A racing quadcopter carries each motor on its own arm, which is the piece that breaks in a crash. Yearly need: 12,000, plus spares. The shop routes flat sheet and has no carbon fibre.

Datum: the frame's centre, with x along the arm.

- Motor axis at x = 97.5 mm; motor up to 28 mm across, 8.5 N of lift. Its screws lie on two diameters at 45 degrees to x: M3 on 16 and 19 mm, or M2 on 12 and 16 mm. A shaft clip up to 7 mm across hangs below the motor.
- Two flat plates clamp the arm out to x = 32.2 mm.
- M3 clamp screws pass at (13, 0) and (26.7, 3.0). At every second corner the latter is at (26.7, -3.0).
- Four arms meet at right angles in the centre.
- One design must fit all corners, and come out with the inner screw only slackened.

An arm that leaves past a slackened screw needs an open root, so a 3.2 mm slot runs from the inner end to the inner screw. The outer screw has a plain hole 3 mm off the centre line. Because the arm is flat and otherwise symmetrical, turning it over suits the other two corners.

It is routed from 4 mm phenolic laminate, 16 mm wide. At the outer hole, thrust gives 8.5 x 70.8 / (12.8 x 4²/6) = 17.6 MPa, well below the sheet's roughly 100 MPa. A crash load of about 48 N at the motor would break it there, which is accepted in a spare part.

The mitred root leaves 0.4 mm to each neighbour. The neck flares to a 26 mm pad, whose bumpers stand 14.6 to 15 mm from the motor's axis, at least 0.6 mm outside the motor. Four stepped slots take both screw sizes around an 8 mm hole for the clip; M2 screws on 16 mm need washers, as the slot is 3.2 mm wide there.

The model, in FreeCAD:

```python
"""Arm. Lies along +x from the middle of the frame. Two of the four are turned over."""

import FreeCAD as App
import Part
from FreeCAD import Vector
from math import acos, atan2, cos, degrees, radians, sin, sqrt

ARM_T = 4
SCREW_HOLE = 3.2
POST_X, POST_Y = 16.75, 21  # the outer screw from the frame's centre, when the arm lies at 45 degrees
DIAGONAL = 195
MOTOR_R = DIAGONAL / 2
ARM_ANGLES = (45, 135, 225, 315)
ARM_W, PAD_W = 16, 26
FLARE_FROM, FLARE_TO, FLARE_R = 77.5, 87.5, 22
BUMPER_R, BUMPER_STEP, BUMPER_CORNER = 15, 101.5, 1.2
TIP_R, SCALLOP_R = 14.6, 12.7
TIP_ANGLE, EAR_FROM, EAR_TO = 14, 42, 70
SHAFT_HOLE = 8
MOTOR_M3, MOTOR_M3_W = (16, 19), 3.2  # motor base 16 x 19, M3 (2204 to 2208)
MOTOR_M2, MOTOR_M2_W = (12, 16), 2.2  # motor base 12 x 16, M2 (1806)
ROOT_END, ROOT_GAP, ROOT_CORNER = 4, 0.4, 0.5  # the mitred roots face each other in the middle
ROOT_BOLT_R = 13
Z_AXIS = Vector(0, 0, 1)


def polar(radius, angle):
    return Vector(radius * cos(radians(angle)), radius * sin(radians(angle)), 0)


def corners(shape, *places):
    """The upright edges of a plate at these places."""
    middles = [place + Z_AXIS * (ARM_T / 2) for place in places]
    return [e for e in shape.Edges if any((e.CenterOfMass - m).Length < 0.01 for m in middles)]


def slot(start, end, width):
    """A slot along x, from one end's centre to the other's."""
    r = width / 2
    outline = Part.Wire([
        Part.LineSegment(Vector(start, -r, 0), Vector(end, -r, 0)).toShape(),
        Part.Arc(Vector(end, -r, 0), Vector(end + r, 0, 0), Vector(end, r, 0)).toShape(),
        Part.LineSegment(Vector(end, r, 0), Vector(start, r, 0)).toShape(),
        Part.Arc(Vector(start, r, 0), Vector(start - r, 0, 0), Vector(start, -r, 0)).toShape(),
    ])
    return Part.Face(outline).extrude(Z_AXIS * ARM_T)


motor = Vector(MOTOR_R, 0, 0)
mitre = ROOT_GAP / sqrt(2)
prong, shoulder = Vector(ROOT_END, ROOT_END - mitre, 0), Vector(ARM_W / 2 + mitre, ARM_W / 2, 0)
neck, cheek = Vector(FLARE_FROM, ARM_W / 2, 0), Vector(FLARE_TO, PAD_W / 2, 0)
step = Vector(BUMPER_STEP, PAD_W / 2, 0)
ear_back, ear_front = motor + polar(BUMPER_R, EAR_TO), motor + polar(BUMPER_R, EAR_FROM)
tip = motor + polar(TIP_R, TIP_ANGLE)
scallop_middle = motor + polar(SCALLOP_R, (EAR_FROM + TIP_ANGLE) / 2)
scallop = Part.Arc(ear_front, scallop_middle, tip).toShape().Curve


def pair(*places):
    return [Vector(place.x, side * place.y, 0) for place in places for side in (1, -1)]


def rounding(corner, radius, side):
    """Three points of the round between an arc about the motor and the scallop."""
    near, far = radius - BUMPER_CORNER, scallop.Radius + BUMPER_CORNER
    reach = scallop.Center - motor
    swing = acos((near**2 + reach.Length**2 - far**2) / (2 * near * reach.Length))
    angle = degrees(atan2(reach.y, reach.x) + side * swing)
    centre = motor + polar(near, angle)
    return (
        motor + polar(radius, angle),
        centre + (corner - centre).normalize() * BUMPER_CORNER,
        centre + (scallop.Center - centre).normalize() * BUMPER_CORNER,
    )


ear_end, ear_round, scallop_start = rounding(ear_front, BUMPER_R, 1)
tip_start, tip_round, scallop_end = rounding(tip, TIP_R, -1)

half = Part.Wire(Part.makePolygon([prong, shoulder, neck, cheek, step, ear_back]).Edges + [
    Part.Arc(ear_back, motor + polar(BUMPER_R, (EAR_FROM + EAR_TO) / 2), ear_end).toShape(),
    Part.Arc(ear_end, ear_round, scallop_start).toShape(),
    Part.Arc(scallop_start, scallop_middle, scallop_end).toShape(),
    Part.Arc(scallop_end, tip_round, tip_start).toShape(),
])
other_half = half.mirror(Vector(0, 0, 0), Vector(0, 1, 0))
root_line = Part.LineSegment(*pair(prong)).toShape()
tip_top, tip_bottom = pair(tip_start)
tip_arc = Part.Arc(tip_top, motor + polar(TIP_R, 0), tip_bottom).toShape()
outline = Part.Wire(half.Edges + [tip_arc] + other_half.Edges[::-1] + [root_line])

arm = Part.Face(outline).extrude(Z_AXIS * ARM_T)
arm = arm.makeFillet(FLARE_R, corners(arm, *pair(neck, cheek)))
arm = arm.makeFillet(BUMPER_CORNER, corners(arm, *pair(step, ear_back)))
# With its outer screw out, the arm slides off the slackened inner screw
arm = arm.cut(slot(0, ROOT_BOLT_R, SCREW_HOLE))
arm = arm.makeFillet(ROOT_CORNER, corners(arm, *pair(prong, Vector(ROOT_END, SCREW_HOLE / 2, 0))))

holes = [Part.makeCylinder(SHAFT_HOLE / 2, ARM_T, motor)]
for (near, far), width in ((MOTOR_M3, MOTOR_M3_W), (MOTOR_M2, MOTOR_M2_W)):
    for angle in range(45, 360, 90):
        motor_slot = slot(near / 2, far / 2, width)
        holes.append(motor_slot.rotated(Vector(0, 0, 0), Z_AXIS, angle).translated(motor))
post = App.Rotation(Z_AXIS, -ARM_ANGLES[0]).multVec(Vector(POST_X, POST_Y, 0))
holes.append(Part.makeCylinder(SCREW_HOLE / 2, ARM_T, post))
for hole in holes:
    arm = arm.cut(hole)

result = arm.removeSplitter()
Part.show(result)
```
